This carriage runs along a horizontal beam and holds a vertical slide of about 15 kg in front of it. Datum: the carriage's middle, u along the beam, v across it, heights from the beam's trough floor.

Behind it are four guide blocks, 61.4 long and 34 wide, at u ±33, v ±42, with faces at 54 and M4 threads 26 x 26. The ball nut's housing also ends at 54, with M5 threads at u 0 and 15, v ±18.

A fixed lid covers v ±32 at heights 69 to 72; side covers begin at v ±44, also up to 72. The slide's back lies at 75 and is held by M5 screws at u ±14, v ±38, and located by two 4 mm pins at u 0, v ±38. At each end of travel the carriage must strike a 9.5 mm rubber buffer at v 0, height 59, before the guides touch anything. The drive pushes with 718 N, 2,150 N at peak. Forty a year.

Two slots, 12 mm wide, are the only way out past the lid, so the carriage is a plate under the lid with two ribs through the slots. It is milled from one block of 6061, underside first, so the guide faces are flat and the ribs stay true to them.

The plate lies at 54 to 64. Its 10 mm edge meets the whole 9.5 mm buffer, and M4 cap heads on top reach 68, 1 mm under the lid. The M5 nut screws are sunk. At 130 long it covers the guide blocks, which span 127.4, so the plate strikes first. It is 118 wide, flush with the blocks.

The ribs fill v 33 to 43, 1 mm clear of lid and covers, and rise to 75, 3 mm proud of them. They carry the slide's M5 threads, 11 deep, and the pin holes, reamed in the same setting as the ribs.

The part in CadQuery (millimetres):

```python
"""X carriage."""

import cadquery as cq


def grid(xs, ys):
    """All the points that have one of these x and y."""
    return [(x, y) for x in xs for y in ys]


def pair(half, middle=0):
    return (middle - half, middle + half)


PITCH = {3: 0.5, 4: 0.7, 5: 0.8, 6: 1, 8: 1.25, 12: 1.75, 16: 2}
CORE = {3: 2.5, 4: 3.3, 5: 4.2, 6: 5, 8: 6.8, 12: 10.2, 16: 14}
CLEAR = {3: 3.4, 4: 4.5, 5: 5.5, 6: 6.6, 8: 9}
SINK = {3: (6.5, 3.5), 4: (8, 4.5), 5: (10, 5.5), 6: (11, 6.5), 8: (15, 8.5)}  # counterbore: diameter, depth
DOWEL = (4, 14)
PRESS = -0.03
GUIDE_15 = dict(top=28, wide=34, bx=26, by=26)
X_SEAT = 26
X_CARRIAGE = 130
X_CARRIAGE_T = 10
X_RIB = (33, 43)
X_RIB_TOP = 75
X_BLOCKS = pair(33)
X_RAILS = pair(42)
X_DECK = X_SEAT + GUIDE_15["top"]
X_NUT_SCREWS = grid((0, 15), pair(18))
Z_MOUNT_RIBS, Z_MOUNT_SCREWS = pair(sum(X_RIB) / 2), pair(14)


def block_holes(guide, blocks, rails):
    return grid(
        [u + du for u in blocks for du in pair(guide["bx"] / 2)],
        [v + dv for v in rails for dv in pair(guide["by"] / 2)],
    )


top, wide = X_DECK + X_CARRIAGE_T, X_RAILS[1] + GUIDE_15["wide"] / 2
deck_plane = cq.Workplane("XY", origin=(0, 0, top))
rib_plane = cq.Workplane("XY", origin=(0, 0, X_RIB_TOP))

piece = (
    cq.Workplane("XY", origin=(0, 0, X_DECK))
    .rect(X_CARRIAGE, 2 * wide)
    .extrude(X_CARRIAGE_T)
    # the ribs reach out beside the lid
    .copyWorkplane(deck_plane)
    .pushPoints(grid((0,), Z_MOUNT_RIBS))
    .rect(X_CARRIAGE, X_RIB[1] - X_RIB[0])
    .extrude(X_RIB_TOP - top)
)

piece = (
    piece.copyWorkplane(deck_plane)
    .pushPoints(block_holes(GUIDE_15, X_BLOCKS, X_RAILS))
    .hole(CLEAR[4])
    .copyWorkplane(deck_plane)
    .pushPoints(X_NUT_SCREWS)
    .cboreHole(CLEAR[5], *SINK[5])
)

# A blind thread, drilled three pitches deeper.
mount_screws = grid(Z_MOUNT_SCREWS, Z_MOUNT_RIBS)
piece = (
    piece.copyWorkplane(rib_plane)
    .pushPoints(mount_screws)
    .cboreHole(CORE[5], 5, 11, depth=11 + 3 * PITCH[5])
)

# A dowel's hole; a blind one takes half the pin, with room under it.
piece = (
    piece.copyWorkplane(rib_plane)
    .pushPoints(grid((0,), Z_MOUNT_RIBS))
    .hole(DOWEL[0] + PRESS, DOWEL[1] / 2 + DOWEL[0] / 4)
)

result = piece
```
